Two toothed belts run open on the side of a robot's upper arm, and fingers must be kept out of them (IP30, dry room). 1,500 covers a year.

Datum: the lower joint's axis, z along the arm, x forward. Heights count from the arm's machined side face. The face's edge runs 1.4 mm inside the arcs and tangents round these circles (x, z, radius; minus is hollow): (-53, 131, 16), (0, 0, 55), (327.5, 150, -300), (47, 164, -20), (0, 230, 28), (-60, 192, -39), (-38, 163, -12).

Belts lie between heights 13.5 and 22.5. One joins pulleys at (0, 0), pitch radius 19, and (-38.5, 116.4), radius 9.5. The other joins (0, 230) and (3, 95), both radius 9.5. Shaft ends reach 25.

M3 threads: (-14, 178), (2.5, 123), (-48, 83), (33, 66). The cover should end flush with the arm's edge.

The shafts set the depth. They end 25 mm above the face; a 2.5 mm wall and 1.5 mm of air make the cover 29 mm deep. It is an ABS V0 moulding: the curved outline and deep sides would be slow to form from sheet 1,500 times a year.

The rim follows the arm's edge, and the walls lean in by 1.5° so that the cover leaves its mould. The outer edge has a 5 mm radius.

The screws have to cross the belts' space. Each runs in a slender pillar, 6.2 mm across at its foot, that stands on the casting. The one at (2.5, 123) goes up between the two runs of the upper belt, with more than 4 mm to the teeth on either side. The one at (-14, 178) is the tightest, about 1.4 mm from a belt's back. Only above the belts do the pillars widen, to take the heads, which lie 1.8 mm below the face.

One well is open to the side. The screw at (33, 66) stands only 4.8 mm inside the arm's edge, so a plain round well would break out through the rounded edge: the wall beside the head would be 0.5 mm thick at the head's seat and run out to nothing 1.1 mm higher. This lip is cut away, which leaves a notch 6.4 mm wide, open to the side down to the head's seat. The seat itself is 2 mm thick, so the notch doesn't open toward the belts.

CAD program (FreeCAD, mm):

```python
"""Belt cover. The origin is on the lower joint's axis; the arm's side face lies at y = -53, and heights run from it toward -y."""

import math
import FreeCAD as App
import Part
from FreeCAD import Vector

ARM_LENGTH = 230
DRAFT = 1.5
COVER_WALL = 2.5
WELL_D, PILLAR_D = 6.8, 6.2  # the covers' screw wells and the pillars under them
ARM_NEAR = -53
BELT_COVER_DEPTH = 29
ARM_LOWER = [(-53, 131, 16), (0, 0, 55), (327.5, 150, -300), (47, 164, -20)]
ARM_OUTLINE = [*ARM_LOWER, (0, ARM_LENGTH, 28), (-60, 192, -39), (-38, 163, -12)]
BELT_COVER_SCREWS = [(-14, 178), (2.5, 123), (-48, 83), (33, 66)]
BELT_COVER_HEAD = 25.5  # height of the screw heads over their seats


def seat(x, z):
    """A place on the arm's side face: z points out of the face, x lies along the link's x."""
    return App.Placement(Vector(x, ARM_NEAR, z), App.Rotation(Vector(1, 0, 0), 90))


def outline(circles, y, inset=0):
    """The wire of tangents and arcs that run round the (x, z) circles, at height y."""
    rounds = [(Vector(u, y, v), r - inset) for u, v, r in circles]
    pairs = list(zip(rounds, rounds[1:] + rounds[:1]))
    normals = [math.atan2((q - p).z, (q - p).x) - math.acos((r - s) / (q - p).Length) for (p, r), (q, s) in pairs]
    touch = lambda p, r, a: p + Vector(math.cos(a), 0, math.sin(a)) * r
    edges = []
    for k, ((p, r), (q, s)) in enumerate(pairs):
        a, b = normals[k - 1], normals[k]
        sweep = (b - a) % math.tau if r > 0 else -((a - b) % math.tau)
        edges.append(Part.Arc(touch(p, r, a), touch(p, r, a + sweep / 2), touch(p, r, b)).toShape())
        edges.append(Part.LineSegment(touch(p, r, b), touch(q, s, b)).toShape())
    return Part.Wire(edges)


def lean(depth, draft=DRAFT):
    return abs(depth) * math.tan(math.radians(draft))


def slab(circles, y0, y1, edge=0, inset=0):
    """An (x, z) outline drawn from y0 to y1 with draft, its edge at y1 rounded."""
    solid = Part.makeLoft([outline(circles, y, inset + lean(y - y0)) for y in (y0, y1)], True, True)
    if edge:
        solid = solid.makeFillet(edge, [e for e in solid.Edges if abs(e.CenterOfMass.y - y1) < 1e-3])
    return solid


def turned(profile):
    """The solid of a (radius, z) profile."""
    points = [Vector(r, 0, z) for r, z in profile]
    face = Part.Face(Part.makePolygon(points + points[:1]))
    return face.revolve(Vector(0, 0, 0), Vector(0, 0, 1), 360)


def belt_cover_form(inset=0):
    """A slab from the rim to the top; once inset, it runs 1 past the rim, which it leaves open."""
    past = 1 if inset else 0
    return slab(ARM_OUTLINE, ARM_NEAR + past, ARM_NEAR - BELT_COVER_DEPTH + inset, 5 - inset, lean(ARM_NEAR) + inset - lean(past))


def screw_well(head):
    """The hole in a pillar and the well for the screw's head."""
    return turned([(0, 0), (1.7, 0), (1.7 + lean(head, 0.6), head), (WELL_D / 2, head), (WELL_D / 2 + lean(20), head + 20), (0, head + 20)])


def cover_shell(form, seats, head, opening):
    """A shell with a pillar down to each screw's seat; the heads lie at that height over the seats."""
    r = WELL_D / 2 + 1.6
    pillar = [(PILLAR_D / 2, 0), (PILLAR_D / 2 + lean(head, 0.7), head - 2), (r, head - 2)]
    post = turned([(0, 0), *pillar, (r + lean(22), head + 20), (0, head + 20)])
    within = form(COVER_WALL / 2)
    well = screw_well(head)

    cover = form().cut(form(COVER_WALL))
    for place in seats:
        cover = cover.fuse(post.transformed(place.toMatrix()).common(within)).removeSplitter()
    for place in seats:
        cover = cover.cut(well.transformed(place.toMatrix()))
    return cover.cut(opening).removeSplitter()


def belt_cover_notch():
    """Opens the last screw's well to the side, where the rounded edge would leave a thin lip. It is a little narrower than the well."""
    (x, z), r = BELT_COVER_SCREWS[-1], WELL_D / 2 - 0.1
    return slab([(x, z, r), (x + 12, z + 3, r)], ARM_NEAR - BELT_COVER_DEPTH - 1, ARM_NEAR - BELT_COVER_HEAD)  # square to the cover's edge


result = cover_shell(belt_cover_form, [seat(x, z) for x, z in BELT_COVER_SCREWS], BELT_COVER_HEAD, belt_cover_notch())
Part.show(result)
```
